A toothed belt moves a machine's platform. At the far end from the motor it turns round an idler pulley, which needs a rotating shaft.

- Datum: the middle of the belt, along the shaft's axis.
- The pulley is the same as the driving one: bore 15 mm, from -19.5 to +11.5 mm, with a parallel key 5 x 5 x 28 mm centred at -5 mm.
- Two 6001 ball bearings (12 x 28 x 8 mm) sit in housings, with their inner faces at -24 and +24 mm.
- The housings' outer faces are at -40 and +40 mm.
- Each belt strand pulls with up to 700 N, both the same way. Speed is 300 rpm.
- Workshop air, no washing.
- 50 needed a year.

Two strands at 700 N load the shaft with 1400 N in the middle. Between bearing centres 56 mm apart that bends it with 1400 x 56 / 4 = 19,600 N mm. A 15 mm shaft with a 3 mm deep keyway keeps roughly 250 mm³ of section modulus, so the stress is about 80 MPa. C45 carries that without hardening.

The shaft is turned from bar. The 15 mm middle is 48 mm long, and its two shoulders set the bearings' inner faces. The 12 mm journals are 9 mm long, 1 mm more than the bearings, which makes the shaft 66 mm long and keeps it inside the housings. Small end chamfers help the bearings on.

The keyway is milled 28 mm long, from -19 to +9 mm. An idler passes on no torque, but the key lets it share the driving pulley. Blackening protects the steel without building up on the journals.

The model, in build123d:

```python
"""Idler shaft."""

from build123d import *

X_BELT_W = 20
MOTOR_BELT_W = 15
MOTOR_BELT_Y = 61
CHEEK_GAP = 48
SHAFT_D = 15
JOURNAL_D = 12
IDLER_END = 33
KEYS = {15: (5, 28, 3), 14: (5, 22, 3), 12: (4, 22, 2.5)}  # DIN 6885 A, by shaft: width, length, depth in the shaft
RIGHT = (1, 0, 0)
BACK = (0, 1, 0)


def facing(point, way):
    """A place at point whose z axis looks along way."""
    return Plane(point, x_dir=BACK if abs(tuple(way)[0]) > 0.9 else RIGHT, z_dir=way).location


def key_seat(bore, belt_w):
    """The middle of a keyway's floor, from the middle of its pulley's belt."""
    _, length, depth = KEYS[bore]
    return (bore / 2 - depth, 0, (length - belt_w) / 2 - 9)


CUT = Mode.SUBTRACT


def turned(*profile):
    """Revolves corners (diameter, z) about z."""
    with BuildSketch(Plane.XZ) as half:
        Polygon(*[(d / 2, z) for d, z in profile], align=None)
    revolve(half.sketch, Axis.Z)


def keyway(bore, belt_w, z):
    """Cuts a shaft for the key of a pulley whose belt runs at z."""
    width, length, depth = KEYS[bore]
    with BuildSketch(Plane(facing(Vector(key_seat(bore, belt_w)) + (0, 0, z), RIGHT))) as slot:
        SlotOverall(length, width, rotation=90)
    extrude(slot.sketch, depth, mode=CUT)


SHAFT_PULLEYS = [(SHAFT_D, X_BELT_W, 0), (JOURNAL_D, MOTOR_BELT_W, MOTOR_BELT_Y)]
end = IDLER_END
pulleys = SHAFT_PULLEYS[:1]

seat, start = CHEEK_GAP / 2, -IDLER_END
with BuildPart() as shaft:
    turned((0, start), (JOURNAL_D - 1, start), (JOURNAL_D, start + 0.5), (JOURNAL_D, -seat), (SHAFT_D, -seat), (SHAFT_D, seat),
           (JOURNAL_D, seat), (JOURNAL_D, end - 0.5), (JOURNAL_D - 1, end), (0, end))
    for pulley in pulleys:
        keyway(*pulley)

result = shaft.part
```
